A drum's rear journal and the pinion shaft that drives it both run in this part. Take the drum's axis and the rear face of its gear as datum. The journal is 100 mm across, reaches 29 mm back, and must be free to slide 12 mm either way. Round the journal the gear's back is hollow, out to 230 mm from the axis and clear for the first 8.5 mm in. The shaft is 19 mm across, 126 mm to the right and 241 mm up, and ends 29 mm back; its pinion ends at 10 mm. The tank's rear wall, inside, is 54 mm back at axis height and leans 1.25 degrees. The tank stops 137 mm above the axis; the cover above it can't be used for fixing. The drum brings about 200 N, and a hard pull on the crank puts 760 N on the pinion. Damp air, slow turning. We build 3,000 a year.

The gears only mesh well if their centres hold at 272 mm, so both bearings go in one ABS moulding, and fitting it can't shift them apart.

The shaft lies above the tank's rim, where nothing can be fixed. The plate, 3.5 mm thick, is therefore screwed to the tank at four points lower down, 97 mm below and 83 mm above the axis, and rises past the rim to the shaft. Ribs 12 mm deep join the four points crosswise and run from the upper two to the shaft's bearing.

The screws sit in hollow cones, 36 mm at the foot, that bridge the gap to the tank and are cut to its slope.

The plate stands 12 mm behind the gear to leave the drum its travel. The journal's hub is 24 mm long and open at both ends, so the journal slides right through. The shaft's bearing is 18 mm long.

CAD program (CadQuery, mm):

```python
"""Rear bearing wall.

x points right as seen from the front, y to the rear, z up. The drum's axis
lies at x = 0, z = 437, and the rear face of its gear at y = 779.
"""

import math
import cadquery as cq


def sin(a):
    return math.sin(math.radians(a))


def cos(a):
    return math.cos(math.radians(a))


def tan(a):
    return math.tan(math.radians(a))


WALL = 5
DRAFT = 1.25
PLAN_Z = 430  # the height at which the plan sizes hold
REAR = 838
LARGE_PILOT = 3.8
DRUM_Z = 437
DRUM_REAR = 759
JOURNAL_D = 100
REAR_PLAY = 0.6
DRUM_FLOAT = 12
MODULE = 4
PINION_TEETH = 17
GEAR_TEETH = 119
GEAR_W = 20
GEAR_T = 3.5
PINION_W = 32
CENTRES = MODULE * (PINION_TEETH + GEAR_TEETH) / 2
SHAFT_X = 126
SHAFT_Z = DRUM_Z + math.sqrt(CENTRES ** 2 - SHAFT_X ** 2)
TUBE_D = 19
TUBE_Y = (118.5, 808)
END_PLAY = 1
PINION_Y = DRUM_REAR - 2
PLATE_T = 3.5
CAP_RIB_H = 8
REAR_RIB_H = 12
REAR_WALL_Y = DRUM_REAR + GEAR_W + DRUM_FLOAT
STANDOFF_X, STANDOFF_Z = 126, (340, 520)


def drafted(z):
    return (PLAN_Z - z) * tan(DRAFT)


REAR_SEATS = [(s * STANDOFF_X, REAR - drafted(z + 4.5), z) for s in (1, -1) for z in STANDOFF_Z]


def boss(at, way, d, height):
    """A round boss with draft, standing on its seat and pointing along y (way 1) or against it (-1)."""
    cone = cq.Solid.makeCone(d / 2, d / 2 - height * tan(0.6), height, cq.Vector(*at), cq.Vector(0, way, 0))
    return cq.Workplane(obj=cone)


def cored(at, d, depth):
    """A moulded hole with draft, d across at half its depth."""
    return boss(at, -1, d + depth * tan(0.6), depth)


def rib_between(a, b, t=2.4):
    (x0, z0), (x1, z1) = a, b
    plane = cq.Plane(origin=((x0 + x1) / 2, y1, (z0 + z1) / 2), xDir=(x1 - x0, 0, z1 - z0), normal=(0, 1, 0))
    return cq.Workplane(plane).rect(math.hypot(x1 - x0, z1 - z0), t).extrude(REAR_RIB_H, taper=1)


y0, y1 = REAR_WALL_Y, REAR_WALL_Y + PLATE_T
(low, high), x = STANDOFF_Z, STANDOFF_X
shaft, spots = (SHAFT_X, SHAFT_Z), [(s * x, z) for s in (1, -1) for z in STANDOFF_Z]

# the plate, drawn as (z, x)
outline = (
    cq.Sketch()
    .polygon([
        (low - 26, -x - 26),
        (high + 20, -x - 26),
        (SHAFT_Z + 26, x - 20),
        (SHAFT_Z + 26, x + 26),
        (low - 26, x + 26),
        (low - 26, -x - 26),
    ])
    .vertices()
    .fillet(24)
)
p = cq.Workplane("ZX", origin=(0, y0, 0)).placeSketch(outline).extrude(PLATE_T, taper=1)

for a, b in [(spots[i], spots[j]) for i, j in ((0, 1), (2, 3), (0, 2), (1, 3), (0, 3), (1, 2))] + [(spots[1], shaft), (spots[3], shaft)]:
    p = p.union(rib_between(a, b))

# standoffs, trimmed to the inside of the drafted rear wall
for u, z in spots:
    p = p.union(boss((u, y0, z), 1, 36, 50))
inside = cq.Plane(origin=(0, REAR - WALL, PLAN_Z), xDir=(1, 0, 0), normal=(0, cos(DRAFT), -sin(DRAFT)))
p = p.cut(cq.Workplane(inside).rect(1000, 1000).extrude(100))
for u, z in spots:
    depth = REAR - WALL - drafted(z) - PLATE_T - y0
    p = p.cut(boss((u, y0, z), 1, 29.5, depth))
    p = p.union(boss((u, y0 + depth, z), -1, 10.5, 15))
for seat in REAR_SEATS:
    p = p.cut(cored(seat, LARGE_PILOT, 20.5))

for way, length in ((-1, GEAR_W - GEAR_T - CAP_RIB_H), (1, PLATE_T + REAR_RIB_H)):  # the drum's journal slides right through this hub
    p = p.union(boss((0, y0, DRUM_Z), way, JOURNAL_D + 8, length))
    p = p.cut(boss((0, y0 + way * length, DRUM_Z), -way, JOURNAL_D + 2 * (REAR_PLAY + length * tan(0.6)), length))

p = p.union(boss((SHAFT_X, y1, SHAFT_Z), 1, TUBE_D + 8, TUBE_Y[1] - y1))
p = p.union(boss((SHAFT_X, y0, SHAFT_Z), -1, TUBE_D + 8, y0 - PINION_Y - PINION_W - END_PLAY))
p = p.cut(boss((SHAFT_X, PINION_Y + PINION_W, SHAFT_Z), 1, TUBE_D + 0.8, TUBE_Y[1] - PINION_Y - PINION_W + 0.1))

result = p
```
